This shaft carries the shredder rotor that is driven only through a gear, at 27 rpm in both directions; a jam puts 3,330 Nm on it and 32 kN on one hook. Measured from the chamber's middle, discs with 80 mm hexagon bores fill 310.75 mm to each side, and toward the drive follow a V-ring on a 100 mm seat, a seal ring of 90 mm bore from 322.5 to 350 mm and a gear with an 80 mm hexagon bore from 350 to 410 mm. Bearings of 65 mm bore, 31 mm wide, start at 393.75 mm at the tail and 451 mm at the drive end, with sleeves before them; all must be clamped endwise, the shaft may reach 450 mm at the tail and 500 mm at the drive end, and 120 are needed a year.

A hook jammed at mid-span bends the shaft with 32 x 0.876 / 4 = 7.0 kNm, about 127 MPa in the hexagon. Torsion in the 78 mm reliefs is 36 MPa. Reversing load calls for 42CrMo4, turned, with milled flats and ground seats.

Both hexagons are 79.8 mm across flats, so the discs slide on. A 100 mm shoulder stops the stack and seats the V-ring. The long hexagon ends 2.75 mm inside the stack, so the clamping force reaches the discs.

The tail has an M65 x 2 thread for a shaft nut, with a slot for its lock washer. The drive end has an M16 hole in its tip instead, so no thread or slot notches that journal beside the gear. The tip stops 1 mm inside the bearing's face, so that a washer can press on the inner ring. Fillets of 7.5 mm lead from the hexagons to the journals.

The model, in CadQuery:

```python
"""Idler shaft."""

from math import cos, radians, tan
import cadquery as cq

END_FACE = 450
PITCH = 62
CUTTERS = 10
SIDE_GAP = 0.5
CUTTER_T = PITCH / 2 - SIDE_GAP  # those of one machine are ground together, alike within 0.01
DIRT_RING_T = 16.5
HEX_AF = 80
HEX_PLAY = 0.2
HEX_CORNER_D = 88
HEX_TAIL = 308
HEX_RELIEF_D, HEX_RELIEF_W, HEX_RELIEF_R = 78, 6.5, 4  # the flats of both hexagons run out in such a relief
SHOULDER_D, SHOULDER_END, COLLAR_STEP_D = 100, 318, 95  # the stack's shoulder seats a V-ring; the step behind it lets a puller at the collar ring
THRUST_SLEEVE_L = 83
COLLAR_X, COLLAR_BORE, COLLAR_SEAT_END = 322.5, 90, 346
GEAR_X = 350
GEAR_W = 60
GEAR_SEAT_END = GEAR_X + GEAR_W - 1  # the gears sit on a hexagon as large as the cutters'
JOURNAL_R = 7.5
STACK_END = (CUTTERS - 1) / 2 * PITCH + CUTTER_T / 2
BEARING_BORE = 65
BEARING_W = 31
SETTING_SHIM_T = 1
HOUSING_FACE = END_FACE + SETTING_SHIM_T
JOURNAL_L = 48
NUT_THREAD_L = 18.5
TAB_SLOT_W = 8
TAB_SLOT_DEPTH = 2.7
NUT_RELIEF_D, NUT_RELIEF_W, NUT_RELIEF_R = 62, 4, 2.5  # it lies under the bearing, so that the tab washer sits on the full thread
END_THREAD = 16
END_THREAD_L = 32
END_CENTRE_D = 20
BEARING_FACE = HOUSING_FACE + BEARING_W
SHAFT_TIP = BEARING_FACE - 1
BEARING_FIT_D = BEARING_BORE + 0.01
COLLAR_FIT_D = COLLAR_BORE + 0.06
UNDERCUT_R, UNDERCUT_DEPTH, UNDERCUT_W = 1.6, 0.3, 4
COARSE_PITCH = {4: 0.7, 5: 0.8, 6: 1, 8: 1.25, 10: 1.5, 12: 1.75, 16: 2, 20: 2.5}
TAP_DRILL = {4: 3.3, 6: 5, 8: 6.8, 10: 8.5, 12: 10.2, 16: 14}
SHAFT_CENTRE_D = 13

bearing_start = STACK_END + DIRT_RING_T + THRUST_SLEEVE_L  # of the tail bearing, towards -z


def turned(*outline):
    """A body of revolution about Z from its (radius, z) outline; a third number rounds that corner."""
    profile = cq.Sketch().polygon([corner[:2] for corner in outline + outline[:1]])
    for r, z, radius in (corner for corner in outline if len(corner) == 3):
        profile = profile.reset().vertices(cq.selectors.NearestToPointSelector((r, z, 0))).fillet(radius)
    return cq.Workplane("XZ").placeSketch(profile.reset()).revolve(360, (0, 0, 0), (0, 1, 0))


def blind_hole(diameter, depth):
    """What a drill takes away below z = 0; its point lies beyond the depth."""
    return turned((0, 0), (diameter / 2, 0), (diameter / 2, -depth), (0, -depth - 0.3 * diameter))


def blind_thread(thread, depth):
    """What a blind tapped hole takes away below z = 0: the thread, and the core hole three pitches deeper."""
    core, pitch = TAP_DRILL[thread], COARSE_PITCH[thread]
    return cq.Workplane("XY").circle(thread / 2).extrude(-depth).union(blind_hole(core, depth + 3 * pitch))


def centre_hole(mouth):
    """What a 60 degree centre takes away above z = 0."""
    return turned((0, 0), (mouth / 2, 0), (0, mouth / 2 / tan(radians(30))))


def undercut(diameter, shoulder, radius=UNDERCUT_R):
    floor, stop = diameter / 2 - UNDERCUT_DEPTH, shoulder + UNDERCUT_W + radius - UNDERCUT_R
    return [(floor, shoulder, radius), (floor, stop - 1), (diameter / 2, stop)]


def nut_thread():
    """Outward from the tail bearing's seat: the relief, and the thread M65 x 2 with its chamfers."""
    crest, neck, tip = BEARING_BORE / 2, NUT_RELIEF_D / 2, bearing_start + JOURNAL_L
    start, relief = tip - NUT_THREAD_L, tip - NUT_THREAD_L - NUT_RELIEF_W
    outline = [
        (BEARING_FIT_D / 2, relief), (neck, relief + 1, NUT_RELIEF_R), (neck, start, NUT_RELIEF_R),
        (crest, start + 1), (crest, tip - crest + neck), (neck, tip),
    ]
    return [(r, -z, *radius) for r, z, *radius in outline]


def drive_journal():
    """Outward from the drive end bearing's seat. The idler shaft ends in the bearing."""
    seat = BEARING_FIT_D / 2
    return [(seat, SHAFT_TIP - 1), (seat - 1, SHAFT_TIP)]


def shaft_blank():
    """As turned and ground: tail journal, body, shoulder, the seats of collar ring and gear, and drive journal."""
    body, neck, rim, step, collar = (d / 2 for d in (HEX_CORNER_D, HEX_RELIEF_D, SHOULDER_D, COLLAR_STEP_D, COLLAR_FIT_D))
    tail, shoulder, tip = -bearing_start - JOURNAL_L, STACK_END + DIRT_RING_T, SHAFT_TIP
    blank = turned(
        (0, tail), *reversed(nut_thread()), *[(r, -z, *radius) for r, z, *radius in reversed(undercut(BEARING_FIT_D, HEX_TAIL, JOURNAL_R))],
        (body - 2, -HEX_TAIL), (body, 2 - HEX_TAIL), (body, shoulder - HEX_RELIEF_W - body + neck), (neck, shoulder - HEX_RELIEF_W, HEX_RELIEF_R),
        (neck, shoulder, HEX_RELIEF_R), (rim, shoulder), (rim, SHOULDER_END), (step, SHOULDER_END + 1), (step, COLLAR_X),
        *undercut(COLLAR_FIT_D, COLLAR_X), (collar, COLLAR_SEAT_END - 2), (collar - 0.5, COLLAR_SEAT_END),
        (neck, COLLAR_SEAT_END, HEX_RELIEF_R), (neck, COLLAR_SEAT_END + HEX_RELIEF_W, HEX_RELIEF_R), (body, COLLAR_SEAT_END + HEX_RELIEF_W + body - neck),
        (body, GEAR_SEAT_END - 2), (body - 2, GEAR_SEAT_END), *undercut(BEARING_FIT_D, GEAR_SEAT_END, JOURNAL_R), *drive_journal(), (0, tip),
    )
    return (
        blank
        .cut(centre_hole(SHAFT_CENTRE_D).translate((0, 0, tail)))
        .cut(centre_hole(END_CENTRE_D).rotate((0, 0, 0), (1, 0, 0), 180).translate((0, 0, tip)))
    )


# From and to: the stack's hexagon between the tail journal and the shoulder, and the gear's.
hex_seats = [(-HEX_TAIL, STACK_END + DIRT_RING_T - HEX_RELIEF_R), (COLLAR_SEAT_END + HEX_RELIEF_R, GEAR_SEAT_END)]
tab_slot = -bearing_start - (BEARING_W + JOURNAL_L) / 2

part = shaft_blank()
for start, stop in hex_seats:
    part = part.cut(
        cq.Workplane("XY", origin=(0, 0, start))
        .circle(SHOULDER_D / 2)
        .polygon(6, (HEX_AF - HEX_PLAY) / cos(radians(30)))
        .extrude(stop - start)
    )

# slot for the tab of the lock washer
part = part.cut(
    cq.Workplane(cq.Plane(origin=(0, BEARING_BORE / 2 - TAB_SLOT_DEPTH, tab_slot), xDir=(0, 0, 1), normal=(0, 1, 0)))
    .slot2D(JOURNAL_L - BEARING_W + TAB_SLOT_W, TAB_SLOT_W)
    .extrude(2 * TAB_SLOT_DEPTH)
)

part = part.cut(blind_thread(END_THREAD, END_THREAD_L).translate((0, 0, SHAFT_TIP)))

result = part
```
